- Carries a quadcopter's four motors and frame inside a ball cage, and takes side knocks from the cage.
- Datum: the vertical axis, 0° forward.
- Motors at 77.8 mm radius, at 45°, 135°, 225° and 315°: four M2 screws on a 12 mm circle, 6 mm shaft relief. They pass through this part and a 3.2 mm frame on top.
- Four seats on the cage at 67.2°, 148.8°, 211.2° and 292.8°, each 11 mm long, with a screw at 120.2 mm radius. Behind each, a cage strut's inner face lies at 126.8 mm.
- Elsewhere the cage leaves 125 mm of radius.
- Fittings at 0°, 180° and the motors' angles: two 2.2 mm screws each, 10 mm apart, at 118 mm radius.
- Air must pass four 76 mm propellers.
- Loads: 25 N down at each motor in a landing, 3.8 N up in flight.
- 40 a year.

Everything lies in one plane, so this is a flat plate: FR4, drilled and routed. It is strong for its weight.

The band is 244 mm across and 8 mm wide, with 3 mm of room to the cage. Only at the four seats do lugs reach out to 126.6 mm. That leaves 0.2 mm to the strut, so in a side knock the strut soon meets the ring's edge, which takes most of the load off the seat's screw.

Each motor has an 18 mm pad on two spokes, one radial and one slanted by 70°, only 5 mm wide to let the air through. If the radial one took the whole landing load, 25 N × 36 mm / 4.8 mm³ gives 190 MPa at 2.4 mm thickness, against about 345 across the sheet. At 1.6 mm it would be 425. The 345 holds only along the glass weave, and at 45° to it FR4 is much weaker. The radial spokes lie at 45° to the model's axes, so the ring must be routed turned by 45° on the sheet, which lays all four along the weave. Inward corners have 2.5 mm fillets, which a router cutter can follow.

The model, in CadQuery:

```python
"""Guard ring."""

import math
import cadquery as cq


def sin(angle):
    return math.sin(math.radians(angle))


def cos(angle):
    return math.cos(math.radians(angle))


def tan(angle):
    return math.tan(math.radians(angle))


M2_CLEAR = 2.2
TAPPING_CLEAR = 2.4
CAGE_D = 270
STRUT_H = 6
CAGE_R = (CAGE_D - STRUT_H) / 2
MODULE_TILT = math.degrees(math.atan(2))  # between the axes of two modules
STRUT_ARC = 2 * math.degrees(math.asin(2 / math.sqrt(58 + 18 * math.sqrt(5))))
SEAM_TILT = MODULE_TILT / 2
NODE_TILT = SEAM_TILT - STRUT_ARC / 2
SIDE_TILT = math.degrees(math.atan(tan(NODE_TILT) * cos(36)))
RING_D, RING_BAND, RING_T = 244, 8, 2.4
SPOKE_W, SPOKE_SLANT, RING_PAD_D, RING_FILLET = 5, 70, 18, 2.5
LUG_R, LUG_CORNER, LUG_SCREW_R = 126.6, 1, 120.2  # the lugs reach into the collars, up to the struts
COLLAR_L = 11
COLLAR_ALONG = 11
RING_R, RING_MID = RING_D / 2, (RING_D - RING_BAND) / 2
FITTING_PITCH = 10  # between the two screws of each fitting on the ring
MOTOR_PITCH, ARM_ANGLES = 110, (45, 135, 225, 315)
MOTOR_R = MOTOR_PITCH / math.sqrt(2)
MOTOR_PCD, MOTOR_RELIEF = 12, 6

# bearing of a collar from the middle of its level strut
COLLAR_TURN = math.degrees(math.atan(math.tan(COLLAR_ALONG / CAGE_R) / sin(MODULE_TILT + SIDE_TILT)))
COLLAR_ANGLES = [72 * k - side * COLLAR_TURN for k, side in zip((1, 2, 3, 4), (1, -1, 1, -1))]


def plan(angle, out, across=0):
    """A point at a distance out along a bearing, and across it."""
    return out * cos(angle) - across * sin(angle), out * sin(angle) + across * cos(angle)


def turn(body, angle):
    return body.rotate((0, 0, 0), (0, 0, 1), angle)


def bar(length, width):
    """A flat bar that starts at the origin and runs along X."""
    return cq.Workplane("XY").box(length, width, RING_T, centered=(False, True, False))


def disc(radius):
    return cq.Workplane("XY").circle(radius).extrude(RING_T)


def plan_radius(edge):
    centre = edge.Center()
    return math.hypot(centre.x, centre.y)


def drill(body, points, diameter):
    return body.cut(cq.Workplane("XY").pushPoints(points).circle(diameter / 2).extrude(RING_T))


def make_guard_ring():
    slant_length = math.sqrt(RING_MID ** 2 - (MOTOR_R * sin(SPOKE_SLANT)) ** 2) - MOTOR_R * cos(SPOKE_SLANT)

    # disc with lugs; its seam lies under the first lug
    ring = turn(disc(RING_R), COLLAR_ANGLES[0])
    lug = bar(2 * RING_BAND, COLLAR_L).translate((RING_MID, 0, 0))
    for angle in COLLAR_ANGLES:
        ring = ring.union(turn(lug, angle))
    ring = ring.intersect(disc(LUG_R))
    ring = ring.edges("|Z").filter(lambda e: plan_radius(e) > LUG_R - 0.1).fillet(LUG_CORNER)

    # bore; its seam lies under the first spoke
    ring = ring.cut(turn(disc(RING_R - RING_BAND), ARM_ANGLES[0]))

    # motor pads, each with a radial and a slanted spoke
    arm = (
        disc(RING_PAD_D / 2)
        .union(bar(RING_MID - MOTOR_R, SPOKE_W))
        .union(turn(bar(slant_length, SPOKE_W), SPOKE_SLANT))
        .translate((MOTOR_R, 0, 0))
    )
    for angle in ARM_ANGLES:
        ring = ring.union(turn(arm, angle))

    # inward corners: all upright edges but those of the rounded lug ends
    ring = ring.edges("|Z").filter(lambda e: plan_radius(e) < RING_R + 0.1).fillet(RING_FILLET)

    motor_holes = [
        plan(arm_angle, MOTOR_R + MOTOR_PCD / 2 * cos(a), MOTOR_PCD / 2 * sin(a))
        for arm_angle in ARM_ANGLES
        for a in ARM_ANGLES
    ]
    fitting_screws = [
        plan(angle, RING_MID, side * FITTING_PITCH / 2)
        for angle in (0, 180, *ARM_ANGLES)
        for side in (1, -1)
    ]
    collar_screws = [plan(angle, LUG_SCREW_R) for angle in COLLAR_ANGLES]

    ring = drill(ring, [plan(angle, MOTOR_R) for angle in ARM_ANGLES], MOTOR_RELIEF)
    ring = drill(ring, motor_holes, M2_CLEAR)
    ring = drill(ring, fitting_screws + collar_screws, TAPPING_CLEAR)
    return ring


result = make_guard_ring()
```
